At the end of the robot's arm, a spindle turns the pruning shears. Its housing closes the arm's tube, carries the bearings and holds the motor, which lies inside the tube.

Measure forward from the motor's face.
- Tube: 38 mm outside, 34 mm inside, ending at 22 mm. Two M4 screws through its wall at 11 mm, 90° apart, fix the housing.
- Motor: 16 mm pilot, four M3 on a 25 mm circle, fitted from the front. Two set screws lock its shaft in the spindle at 12 and 18 mm; a key must reach them from the side before the housing goes in.
- Bearings: two of 15 x 32 x 9 mm, at 24 to 33 and 64 to 73 mm, then a DIN 472 circlip. A 15 x 32 x 5 mm lip seal ends at 81 mm.

A snag loads the bearings with 2.8 kN in front and 2.4 kN the other way behind. Torque is 6 N m. It rains on it. 20 a year.

Both bearing seats are one straight bore, cut in the same chucking, so they can't be out of line. That makes this a turned part. Stainless 303 cuts well and needs no coating.

The body is 38 mm outside, flush with the tube, so canes find no step to catch on. That leaves 3 mm round the bearings. Between them the snag bends it with 2.8 kN x 40 mm = 112 N m; on 2,680 mm³ that is 42 MPa. At the circlip's groove 2.1 mm of wall remains, but the bending has ended there.

A 33.7 mm spigot, 22 mm long, slides into the tube and has two M4 threads. At its core the 16 mm bore centres the motor, and four counterbored holes take the M3 screws from the front. Two 4.5 mm holes in the side, at 12 and 18 mm, let the key through to the set screws. The tube then covers them.

The model, in CadQuery:

```python
"""Wrist housing."""

import cadquery as cq

CLEAR = {3: 3.4, 4: 4.5, 5: 5.5, 6: 6.6, 8: 9, 10: 10.5, 12: 13.5}
LEAD_IN = 0.5
SNUG = 0.01
WALL = 2
LINK_D = 38
WRIST_SPIGOT, WRIST_LENGTH, WRIST_FLOOR, WRIST_SCREW_Z, WRIST_SET_Z = 22, 81, 24, 11, (12, 18)
WRIST_BEARING = (15, 32, 9)
WRIST_SHOULDER = 31
WRIST_CLIP = (33.7, 1.3)
WRIST_CLIP_Z = WRIST_FLOOR + 2 * WRIST_BEARING[2] + WRIST_SHOULDER
WRIST_PILOT = 16
WRIST_BOLT_R = 12.5


def section(*corners):
    """The half section of a round piece, from (diameter, z)."""
    return cq.Workplane("XZ").polyline([(d / 2, z) for d, z in corners]).close()


WRIST_SPIGOT_D = LINK_D - 2 * WALL - 0.3

seat, end, (groove, width), clip = WRIST_BEARING[1] - SNUG, WRIST_LENGTH, WRIST_CLIP, WRIST_CLIP_Z
part = section(
    (WRIST_PILOT, 0), (WRIST_SPIGOT_D - 2, 0), (WRIST_SPIGOT_D, 1), (WRIST_SPIGOT_D, WRIST_SPIGOT),
    (LINK_D, WRIST_SPIGOT), (LINK_D, end - 1), (LINK_D - 2, end),
    (seat + 1, end), (seat, end - LEAD_IN), (seat, clip + width), (groove, clip + width), (groove, clip),
    (seat, clip), (seat, WRIST_FLOOR),
    (seat - 5, WRIST_FLOOR), (seat - 5, WRIST_FLOOR - 1), (WRIST_PILOT, WRIST_FLOOR - 1),
).revolve(360, (0, 0), (0, 1))

part = (
    part.copyWorkplane(cq.Workplane("XY", origin=(0, 0, WRIST_FLOOR)))
    .polarArray(WRIST_BOLT_R, 45, 360, 4)
    .cboreHole(CLEAR[3], 6, 4, WRIST_FLOOR)
)

# screw ways toward -X and +Y
for plane in ("YZ", "XZ"):
    part = part.cut(cq.Workplane(plane).center(0, WRIST_SCREW_Z).circle(4 / 2).extrude(-WRIST_SPIGOT_D / 2))

# for the spindle's set screws
part = part.cut(
    cq.Workplane("YZ").pushPoints([(0, z) for z in WRIST_SET_Z]).circle(4.5 / 2).extrude(WRIST_SPIGOT_D / 2)
)

result = part
```
